Each of a camera drone's six removable arms needs a seat between two frame boards that lie 21 mm apart; that makes 6,000 seats a year. Radii are from the aircraft's centre and heights from the lower board's top. The arm's root is 40 mm wide and carries a cross pin, 4 mm thick and 50 long, which must rest at radius 93, height 6. The arm enters hanging straight down with its pin at radius 87.4 and its body reaching 5.5 mm further inboard, then moves outward and swings up. It must not slip back by itself. Four aluminium spacers, 5 mm thick and 21 long, take the boards' screws at radial distance 112, 24.3 mm either side of the arm's middle, and at 76, 14 mm either side. Full thrust presses the pin down with 295 N.

The pin needs a seat on each side of the arm, a way in from below and something to stop it sliding back. I make two cheeks 40.2 mm apart, joined by a back wall at radius 80.9, which clears the hanging arm by 1 mm. The pin rises through a channel in each cheek, passes over a 1.2 mm lip and drops into a vee with 45° flanks.

Each cheek takes about 148 N on 4.9 mm of pin, or 148 / (4 × 4.9) = 7.5 MPa, which glass-filled polyamide bears. At 6,000 a year this shape is cheapest as a moulding. Walls are 2.6 mm and draft 0.6° up and down from the vee's floor.

The spacers are pressed into four 8.2 mm bosses, reamed to 4.97 mm. They are as long as the bracket is high, so the boards' screws clamp metal and the plastic can't creep under them.

The model, in build123d:

```python
"""Arm bracket. Two cheeks and a back wall. The arm's pin rises through a channel in each cheek and drops over a lip into a vee, whose floor is z = 0.
A brace is pressed through each of the four bosses and takes the screws of both boards, so no screw bears on plastic."""

import math
from build123d import *

DRAFT = 1
PIN_TIGHT = 0.03
ROOT_W = 40
HINGE_R, HINGE_Z, HINGE_D, HINGE_L = 93, 392, 4, 50
BOTTOM_Z, BOARD_T, FRAME_GAP = 384, 2, 21
DECK_Z = BOTTOM_Z + BOARD_T
ROOF_Z = DECK_Z + FRAME_GAP
OUTER_BOSS, INNER_BOSS, BRACKET_BOSS_D = (112, 24.3), (76, 14), 8.2
BACK_WALL_R, LEDGE_Z, LEDGE_LIP, DROP_R, CHEEK_PLAY = 80.9, HINGE_Z - HINGE_D / 2, 1.2, 87.4, 0.1
BRACE_D = 5
MIN = (Align.CENTER, Align.CENTER, Align.MIN)
DOWN = (0, 0, -1)


def drill(at, along, d, depth):
    with Locations(Plane(origin=at, z_dir=along)):
        Cylinder(d / 2, depth, align=MIN, mode=Mode.SUBTRACT)


def patch(x, y, r=0, mode=Mode.ADD):
    with Locations((sum(x) / 2, sum(y) / 2)):
        if r:
            RectangleRounded(abs(x[1] - x[0]), abs(y[1] - y[0]), r, mode=mode)
        else:
            Rectangle(abs(x[1] - x[0]), abs(y[1] - y[0]), mode=mode)


def discs(places, d, mode=Mode.ADD):
    with Locations(*places):
        Circle(d / 2, mode=mode)


def outline(points, r=0, plane=Plane.XY):
    """A polygon with corners of radius r."""
    with BuildSketch(plane) as sketch:
        Polygon(*points, align=None)
        if r:
            fillet(sketch.vertices(), r)
    return sketch.sketch


def oblong(x, y, r=0):
    with BuildSketch() as sketch:
        patch(x, y, r)
    return sketch.sketch


def spots(places, d):
    with BuildSketch() as sketch:
        discs(places, d)
    return sketch.sketch


def drafted(sketch, start, end, angle=DRAFT, mode=Mode.ADD):
    """A prism from height start to height end, narrowing toward end."""
    solids = [Solid.extrude_taper(face, (0, 0, abs(end - start)), angle) for face in sketch.faces()]
    add([(s if end > start else s.mirror(Plane.XY)).translate((0, 0, start)) for s in solids], mode=mode)


def mirrored(spot):
    return [(spot[0], way * spot[1]) for way in (1, -1)]


BRACKET_BOSSES = mirrored(OUTER_BOSS) + mirrored(INNER_BOSS)
drilled = True

face, wall, pin_room = ROOT_W / 2 + CHEEK_PLAY, 2.6, HINGE_L / 2 + 0.6
top, bottom, channel = ROOF_Z - LEDGE_Z, DECK_Z - LEDGE_Z, DROP_R - HINGE_D / 2 - 0.5
walls = [oblong((BACK_WALL_R - wall, BACK_WALL_R), (-face - 1, face + 1))]
for way in (1, -1):
    walls += [oblong((BACK_WALL_R - wall, OUTER_BOSS[0]), (way * face, way * (face + wall))), oblong((channel - wall, HINGE_R + 2.2 + wall), (way * face, way * (pin_room + wall)))]
with BuildSketch() as bosses:
    discs(BRACKET_BOSSES, BRACKET_BOSS_D)
with BuildPart() as bracket:
    for sketch in walls + [bosses.sketch]:
        drafted(sketch, 0, top, 0.6)
        drafted(sketch, 0, bottom, 0.6)
    drafted(oblong((channel, HINGE_R + HINGE_D / 2 + 0.25), (-pin_room, pin_room)), top, 0, 0.6, Mode.SUBTRACT)
    drafted(oblong((channel, DROP_R + HINGE_D / 2 + 0.3), (-pin_room, pin_room)), bottom, 0, 0.6, Mode.SUBTRACT)
    flat, lip = HINGE_D / 2 * math.tan(math.radians(22.5)) + 0.01, DROP_R + HINGE_D / 2 + 0.3
    for y in (-face - 0.02, pin_room + 0.5):
        for flank in ([(lip, 0), (HINGE_R - flat, 0), (HINGE_R - flat - LEDGE_LIP, LEDGE_LIP), (lip + 0.1, LEDGE_LIP)], [(HINGE_R + flat, 0), (HINGE_R + flat + 2, 0), (HINGE_R + flat + 2, 2)]):
            extrude(outline(flank, plane=Plane.XZ.offset(-y)), amount=pin_room + 0.48 - face, dir=(0, -1, 0))
    for end in (top, bottom):
        drafted(spots(BRACKET_BOSSES, BRACE_D - 0.8 + 2 * abs(end) * math.tan(math.radians(0.6))), end, 0, 0.6, Mode.SUBTRACT)
    if drilled:
        for x, y in BRACKET_BOSSES:
            drill((x, y, top), DOWN, BRACE_D - PIN_TIGHT, FRAME_GAP)

result = bracket.part
```
